Needed: the clamp piece for a sliding arm on a hand tool, 300 a year. One finger-tightened screw must hold the arm at two places, so that it cannot tilt in its guide.

Datum: y along the arm, x across it, in mm. The arm's outer edge lies at x = -16.5. The clamp works in a channel 3.1 wide that ends at y = 101, and turns on a fixed 2.5 pin at (-19.5, 91).

The screw is an M2 x 8 thumbscrew, along x at y = 96. Its tip enters notches 0.5 deep in the arm, and its head starts at x = -24 when tight. Count on 100 N from the fingers.

The arm carries a barb 1 high. When the arm is drawn fully out, the barb must be caught at y = 77. Everything is washed in water and isopropanol.

The screw's own reaction makes the second hold. The screw is threaded through a lever 5 mm beyond the pin, so tightening pushes that end outward and turns the other end onto the arm. The heel's tip lies 14 mm the other side of the pin and presses with 100 x 5 / 14 = 36 N.

Only the heel may touch: it is 5 mm long, and behind it the face steps back 0.3. The heel's end, at y = 77, is also the catch for the barb. The pin hole is 2.6, free on the 2.5 pin.

The outline is laser cut from 3 mm sheet, which leaves 0.1 in the channel. The M2 thread runs edge-on through 4.2 mm of steel, about ten turns, but with only 0.5 mm of wall each side. That is the weak spot, and the reason for 17-4PH rather than a soft stainless steel.

CAD program (build123d, mm):

```python
"""Rocker. The thumbscrew's nut: its reaction presses the heel on the arm as well."""

from build123d import *

SHEET = 3  # thickness of the steel sheet
BAR_OUT = 10
SLEEVE_BACK = 1.5
SLEEVE_END = 101
HEAD_X = -22.5
ARM_W = 5
ARM_IN = -BAR_OUT - SLEEVE_BACK
ARM_OUT = ARM_IN - ARM_W
ROCKER_PIN = (-19.5, 91)
ROCKER_X = -21
ROCKER_Y = 77
ROCKER_HOLE = 2.6
ROCKER_RELIEF = 0.3
ROCKER_HEEL = 5
THUMB_Y = 96
THUMB_D = 2


def outline(*corners):
    """A face through corners (x, y) or (x, y, radius)."""
    with BuildSketch() as face:
        with BuildLine():
            Polyline([c[:2] for c in corners], close=True)
        make_face()
        for x, y, radius in (c for c in corners if len(c) == 3):
            fillet(face.vertices().sort_by_distance((x, y, 0))[0], radius)
    return face.sketch


back, heel = ARM_OUT - ROCKER_RELIEF, ROCKER_Y + ROCKER_HEEL
with BuildPart() as rocker:
    with BuildSketch():
        add(outline((ARM_OUT, ROCKER_Y), (ARM_OUT, heel), (back, heel + 1), (back, SLEEVE_END, 0.5), (ROCKER_X, SLEEVE_END, 2),
                    (ROCKER_X, THUMB_Y - THUMB_D, 1), (HEAD_X, ROCKER_PIN[1] + 1, 2), (ROCKER_X, ROCKER_Y, 1)))
        with Locations(ROCKER_PIN):
            Circle(ROCKER_HOLE / 2, mode=Mode.SUBTRACT)
    extrude(amount=SHEET / 2, both=True)
    with Locations(Plane.YZ * Pos(THUMB_Y, 0, ARM_OUT)):
        Hole(THUMB_D / 2)

result = rocker.part
```
